Two racks of module 2 turn this upright shaft by 90° and it turns a valve stem below and a switch shaft above. Heights are from the racks' middle: their pitch lines pass 14.6 mm either side of the axis; a 14 mm square stem ends at -40.5 mm; a 34 mm bush sits at -45.6 to -41.4 mm above a 38 mm housing bore that opens at -51.8 mm, in a 55 mm recess in the housing's underside at -53.5 mm; a stop cam with a 19 mm square hole at 29 to 37 mm; an 18 mm bush at 45.2 to 53.2 mm; and the top, at 73.5 mm, needs a 4 mm slot and an M6 centre hole. It is pushed in from below through the lower bush, must hold air at 8 bar at both ends, carries 113 N·m with 4.0 kN from each rack, and is needed 3,000 times a year.

The 34 mm bush it passes through limits the teeth. Fourteen teeth of module 2 have a tip circle of 33.2 mm, which clears it by 0.4 mm all round. So few teeth would be undercut at 20°, so the profile is shifted out by 0.3 module.

It is turned from C45 bar, hobbed and nickel plated. Waists of 24 mm on both sides of the teeth lie just under the 24.2 mm root circle and let the hob run out. In torsion the stop cam's square is weaker than the waists: 112,600 / (0.208 x 18.9³) is about 80 MPa.

The socket is a broached double square, 14.1 mm across and 15 mm deep, so the drive can sit on the stem in steps of 45°. A 15 mm pilot bore goes 2 mm deeper for the broach. O-ring grooves lie in the foot and under the upper bush. A square of 18.9 mm drives the stop cam, and a circlip groove above the upper bush holds the shaft up. Two flats at the top take a 14 mm spanner.

CAD program (CadQuery, mm):

```python
"""Pinion."""

from math import acos, cos, degrees, pi, radians, sin, tan
import cadquery as cq

PITCH = {3: 0.5, 4: 0.7, 5: 0.8, 6: 1, 8: 1.25}
TAP_DRILL = {3: 2.5, 4: 3.3, 5: 4.2, 6: 5, 8: 6.8}
PLAY = 0.1
SQUARE = 14
HALF_H = 53.5
DRIVE_H = 20
DRIVE_SLOT = 4
STOP_Z = 33
MODULE, TEETH, SHIFT, BACKLASH, FACE_W = 2, 14, 0.3, 0.1, 32
FOOT_D = 38
FOOT_TOP = -46
LOW_D = 34
LOW_TOP = -32.5
WAIST_D = 24
TOP_D = 18
LOW_RING_Z, TOP_RING_Z, SOCKET_DEPTH, PILOT_D, PILOT_DEPTH = -49.2, 42.5, 15, 15, 17
SPANNER_AF, SPANNER_H, CENTRE_DEPTH = 14, 10, 12  # VDI/VDE 3845: M6 in the shaft's top
TOP_WASHER_T = 2.5
STOP_CAM_T = 8
STOP_SQUARE = 19
PITCH_R, STOP_CAM_Z = MODULE * TEETH / 2, STOP_Z - STOP_CAM_T / 2
RACK_LINE = PITCH_R + SHIFT * MODULE
CIRCLIP_Z = HALF_H + TOP_WASHER_T + 1
PINION_FOOT, PINION_TOP = 0.5 - HALF_H, HALF_H + DRIVE_H


def polar(r, angle):
    return r * cos(radians(angle)), r * sin(radians(angle))


def level(z):
    return cq.Workplane("XY", origin=(0, 0, z))


def spun(profile, z=0):
    """Revolves a contour of (radius, height) points."""
    return cq.Workplane("XZ", origin=(0, 0, z)).polyline(profile).close().revolve(360, (0, 0, 0), (0, 1, 0))


def gland(root, cord, z):
    """An O-ring groove round a shaft: root diameter, lower flank and width."""
    width = round(1.35 * cord, 1)
    return root, z - width / 2, width


def gear(module, teeth, shift=0, backlash=0, addendum=1, dedendum=1.25):
    """Involute teeth of 20 degrees, one of them on +x."""
    r, slope = module * teeth / 2, radians(20)
    base, tip, root = r * cos(slope), r + (addendum + shift) * module, r - (dedendum - shift) * module
    thick = (module * (pi / 2 + 2 * shift * tan(slope)) - backlash) / (2 * r) + tan(slope) - slope
    start = max(base, root + 0.3 * module)
    flank = [(q, degrees(thick - tan(acos(base / q)) + acos(base / q))) for q in (start + (tip - start) * k / 4 for k in range(5))]
    flank = [(root, flank[0][1] + degrees(0.4 * (start - root) / root)), *flank]
    outline = cq.Workplane("XY").moveTo(*polar(root, -flank[0][1]))
    for a in (360 * k / teeth for k in range(teeth)):
        rise, fall = ([polar(q, a + s * t) for q, t in flank] for s in (-1, 1))
        outline = (
            outline.spline(rise[1:], includeCurrent=True)
            .threePointArc(polar(tip, a), fall[-1])
            .spline(fall[-2::-1], includeCurrent=True)
            .threePointArc(polar(root, a + 180 / teeth), polar(root, a + 360 / teeth - flank[0][1]))
        )
    return outline.close()


TIP_R = RACK_LINE + MODULE
PINION = [(TOP_D / 2 - 0.8, PINION_TOP), (TOP_D / 2 - 0.05, PINION_TOP - 1.5), (TOP_D / 2 - 0.05, STOP_CAM_Z + STOP_CAM_T),
          (WAIST_D / 2, STOP_CAM_Z + STOP_CAM_T), (WAIST_D / 2, LOW_TOP), (TIP_R, LOW_TOP),
          (LOW_D / 2 - 0.05, LOW_TOP - 1), (LOW_D / 2 - 0.05, FOOT_TOP), (FOOT_D / 2 - 0.15, FOOT_TOP), (FOOT_D / 2 - 0.15, PINION_FOOT)]
PINION_GROOVES = [(17, CIRCLIP_Z, 1.3), gland(15, 2, TOP_RING_Z), gland(LOW_D, 2.5, LOW_RING_Z)]
STAR = [polar((SQUARE + PLAY) / 2 / cos(radians(22.5 if k % 2 else 45)), 22.5 * k) for k in range(16)]  # ISO 5211 double square

p = spun([(0, PINION_TOP), *PINION, (0, PINION_FOOT)])
for root, z, width in PINION_GROOVES:
    p = p.cut(level(z).circle(root / 2 + 10).circle(root / 2).extrude(width))
p = p.union(gear(MODULE, TEETH, SHIFT, BACKLASH).extrude(FACE_W / 2, both=True))

# Stop cam's square and the spanner flats
cam = STOP_SQUARE - PLAY
p = p.cut(level(STOP_CAM_Z).rect(cam + 20, cam + 20).rect(cam, cam).extrude(STOP_CAM_T))
p = p.cut(
    level(PINION_TOP - SPANNER_H)
    .rarray(1, SPANNER_AF - PLAY + 10, 1, 2)
    .rect(30, 10)
    .extrude(SPANNER_H)
)

# Drive slot and the blind thread, drilled three pitches deeper
p = p.cut(level(PINION_TOP).rect(TOP_D, DRIVE_SLOT).extrude(-DRIVE_SLOT))
p = p.cut(level(PINION_TOP).circle(6 / 2).extrude(-CENTRE_DEPTH))
p = p.cut(level(PINION_TOP).circle(TAP_DRILL[6] / 2).extrude(-(CENTRE_DEPTH + 3 * PITCH[6])))

# Pilot bore and socket in the foot
pilot = [(0, 0), (PILOT_D / 2, 0), (PILOT_D / 2, PILOT_DEPTH), (0, PILOT_DEPTH + PILOT_D / 2 * tan(radians(20)))]
p = p.cut(spun(pilot, PINION_FOOT))
p = p.cut(level(PINION_FOOT).polyline(STAR).close().extrude(SOCKET_DEPTH))

result = p
```
